Two battery packs hang side by side against the underside of a robot's deck, and this part carries their front ends and stops them sliding forward. Measure from the midpoint between two M3 studs, 110 mm apart, at the lower face of their nuts, 2.9 mm below the deck. Together the packs reach 46.2 mm to either side and 20.1 mm below the datum. They butt against a fixed stop at the rear, and are 130 to 137 mm long, so their front ends lie between 4.7 mm behind the studs and 2.3 mm ahead. A 5 mm foam pad, squeezed to 3.4 mm, goes under them and pushes down with roughly 50 N. The packs weigh 600 g, and come out from below for replacement. Keep within 32 mm of the deck, for floor clearance. Six a year, used indoors.

The packs vary by 7 mm in length, so the stop has to move while the studs stay put. I make strap, stops and adjustment in one piece of 2 mm aluminium, laser cut and folded.

The strap is a 12 mm wide hat, 94 mm inside, which leaves 0.8 mm beside the packs. Its floor lies 23.5 mm below the feet: 20.1 mm of pack and 3.4 mm of squeezed pad. Two tabs fold up from the floor, one before each pack, and stand 11 mm high.

From each foot a flat ear reaches 21 mm ahead of the strap's middle, with a slot 4 × 11 mm. The stud can sit anywhere along 7 mm of it, which matches the range of packs.

Each ear carries about 25 N. The stud lies at most 16 mm ahead of the strap's middle, and the section beside the slot is 6 × 2² / 6 = 4 mm³, so the stress is 100 MPa. The alloy yields at about 190 MPa.

The model, in FreeCAD:

```python
"""Front strap.

The origin is the strap's middle, level with the nuts' lower faces and, as drawn for packs of 132 mm, 14 mm behind the midpoint between the studs.
y points forward and z up; FRONT_STUD_Y, FRONT_STRAP_Y and PACK_Y alone count rearward, from the deck's centre.
"""

import FreeCAD as App
import Part
from FreeCAD import Vector

NUT = {2.5: (5, 2), 3: (5.5, 2.4), 4: (7, 3.2), 12: (14, 2.5)}  # ISO 4032, and the M12 x 1 panel nut: across flats, high
WASHER = {2.5: (2.7, 6, 0.5), 3: (3.2, 7, 0.5), 4: (4.3, 9, 0.8)}  # ISO 7089: bore, outside, thick
WASHER_3 = WASHER[3][2]
ACRYLIC = 6
DECK_TOP = 47
DECK_UNDER = DECK_TOP - ACRYLIC
PACK_H = 23
PACK_L = 132
PACK_X = 23.2
PACK_Y = 16  # middle of the packs, behind the deck's centre
STRAP_T, STRAP_W, STRAP_R, STRAP_INSIDE, STRAP_L = 2, 12, 2, 94, 122
STRAP_BOLT_X = 55
FRONT_STUD_Y = -52.5
EAR_REACH, EAR_END = 14, 21  # the front strap lies behind its studs, and reaches them with two ears
SLOT_W, SLOT_SHORTER, SLOT_LONGER = 4, 2, 5  # slots in the ears: the front stops are set against packs 130 to 137 long
FRONT_STRAP_Y = FRONT_STUD_Y + EAR_REACH
STOP_H, STOP_PLAY = 11, 0.2  # tabs that stop the packs' ends
FRONT_STOP = FRONT_STRAP_Y - PACK_Y + PACK_L / 2 + STOP_PLAY
PAD_T = 5
PAD_SQUEEZE = 1.6
STRAP_TOP = DECK_UNDER - WASHER_3 - NUT[3][1]  # the straps hang on fixed studs, and come off from below
STRAP_DEPTH = PACK_H + PAD_T - PAD_SQUEEZE - (DECK_UNDER - STRAP_TOP)
PANEL_CORNER = 2
SIDES = (-1, 1)  # left, right


def rounded_face(corners):
    """A face with square corners, each given as its point and its radius (0: sharp)."""
    ends, edges = [], []
    for i, (p, r) in enumerate(corners):
        before, after = corners[i - 1][0], corners[(i + 1) % len(corners)][0]
        start = p + (before - p).normalize() * r
        end = p + (after - p).normalize() * r
        if ends:
            edges.append(Part.LineSegment(ends[-1][1], start).toShape())
        if r:
            centre = start + end - p
            middle = centre + (p - centre).normalize() * r
            edges.append(Part.Arc(start, middle, end).toShape())
        ends.append((start, end))
    edges.append(Part.LineSegment(ends[-1][1], ends[0][0]).toShape())
    return Part.Face(Part.Wire(edges))


def hat_section(stop):
    """A strap with a stop for each pack; its feet bear on the studs' nuts at z = 0."""
    end, leg, floor, tab_top = STRAP_L / 2, STRAP_INSIDE / 2, -STRAP_DEPTH, STOP_H - STRAP_DEPTH
    inner, outer = STRAP_R, STRAP_R + STRAP_T
    section = [
        (-end, 0, 0),
        (-leg, 0, outer),
        (-leg, floor, inner),
        (leg, floor, inner),
        (leg, 0, outer),
        (end, 0, 0),
        (end, -STRAP_T, 0),
        (leg + STRAP_T, -STRAP_T, inner),
        (leg + STRAP_T, floor - STRAP_T, outer),
        (-leg - STRAP_T, floor - STRAP_T, outer),
        (-leg - STRAP_T, -STRAP_T, inner),
        (-end, -STRAP_T, 0),
    ]
    hat = rounded_face([(Vector(x, -STRAP_W / 2, z), r) for x, z, r in section]).extrude(Vector(0, STRAP_W, 0))

    section = [
        (0, floor, 0),
        (stop, floor, inner),
        (stop, tab_top, 0),
        (stop + STRAP_T, tab_top, 0),
        (stop + STRAP_T, floor - STRAP_T, outer),
        (0, floor - STRAP_T, 0),
    ]
    tabs = []
    for s in SIDES:
        x = s * PACK_X - STRAP_W / 2
        tabs.append(rounded_face([(Vector(x, y, z), r) for y, z, r in section]).extrude(Vector(STRAP_W, 0, 0)))
    hat = hat.multiFuse(tabs).removeSplitter()

    corners = [
        e for e in hat.Edges
        if e.CenterOfMass.y > stop and abs(e.CenterOfMass.z - tab_top) < 0.01 and e.BoundBox.XLength < 0.01
    ]
    return hat.makeFillet(PANEL_CORNER, corners)


EAR_W = (STRAP_L - STRAP_INSIDE) / 2 - STRAP_T - STRAP_R  # the flat of a foot
SLOT_Y, SLOT_L = EAR_REACH + (SLOT_SHORTER - SLOT_LONGER) / 2, SLOT_SHORTER + SLOT_LONGER + SLOT_W


def slot(x, y):
    """A slot along y, through the strap's thickness."""
    r, h = SLOT_W / 2, (SLOT_L - SLOT_W) / 2
    a, b = Vector(x + r, y - h, -STRAP_T), Vector(x + r, y + h, -STRAP_T)
    c, d = Vector(x - r, y + h, -STRAP_T), Vector(x - r, y - h, -STRAP_T)
    outline = Part.Wire([
        Part.LineSegment(a, b).toShape(),
        Part.Arc(b, Vector(x, y + h + r, -STRAP_T), c).toShape(),
        Part.LineSegment(c, d).toShape(),
        Part.Arc(d, Vector(x, y - h - r, -STRAP_T), a).toShape(),
    ])
    return Part.Face(outline).extrude(Vector(0, 0, STRAP_T))


strap = hat_section(FRONT_STOP)
ears = [
    Part.makeBox(EAR_W, EAR_END, STRAP_T, Vector(s * (STRAP_L - EAR_W) / 2 - EAR_W / 2, 0, -STRAP_T))
    for s in SIDES
]
strap = strap.multiFuse(ears).removeSplitter()
corners = [
    e for e in strap.Edges
    if e.BoundBox.ZLength > STRAP_T / 2
    and (abs(e.CenterOfMass.x) > STRAP_BOLT_X + 3 or e.CenterOfMass.y > EAR_END - 1)
]
strap = strap.makeFillet(PANEL_CORNER, corners)
for s in SIDES:
    strap = strap.cut(slot(s * STRAP_BOLT_X, SLOT_Y))

result = strap
Part.show(result)
```
